On each pipetting probe, something has to push the used disposable tip off its cone. This part does the pushing.

Take the cone's lower end as zero, heights upward. The cone grows from 4.2 to 5 mm in diameter over 6 mm; above it the probe is a plain 5 mm cylinder up to a nut at 48.8 mm. The part is carried by a small plate, 4.76 mm thick, with its top at 48.8 mm and a 6.4 mm hole round the probe. A rod 17 mm to one side drives the plate 7.8 mm down, with up to 25 N, and a spring returns it. At rest the cone must be free for a tip. Neighbouring probes may stand only 9 mm away. Splashes of buffer are normal. We need 1200 a year.

A ring of contact round the tip's rim pushes it off straight, so the part is a tube over the probe. Drawn stainless tube of 6.35 mm outside and 5.15 mm inside needs only sawing to length. It leaves 0.075 mm a side on the 5 mm cylinder, and 2.65 mm to the next probe's sleeve.

The length is 41.8 mm. The top lies flush with the carrying plate, where the tube is bonded into the 6.4 mm hole. The lower end rests at 7 mm, 1 mm above the cone, and the 7.8 mm stroke takes it 0.8 mm past the cone's end.

The long fit also matters because the rod pushes 17 mm off centre. At full stroke 35 mm of tube still bears on the cylinder, about twice the offset, so it would jam only at a friction coefficient near 1. The end face has 10.8 mm², so 25 N is 2.3 MPa.

The part in CadQuery (millimetres):

```python
"""Ejector sleeve, on the probe's axis; the cone's lower end is at z = 398."""

import cadquery as cq

HOLDER_Z = (452, 490)
TAG_T = 0.5
EJECTOR_TOP = HOLDER_Z[0] - TAG_T - 4.7
EJECTOR_LOW = 405

result = (
    cq.Workplane("XY", origin=(0, 0, EJECTOR_LOW))
    .circle(6.35 / 2)
    .circle(5.15 / 2)
    .extrude(EJECTOR_TOP - EJECTOR_LOW)
)
```
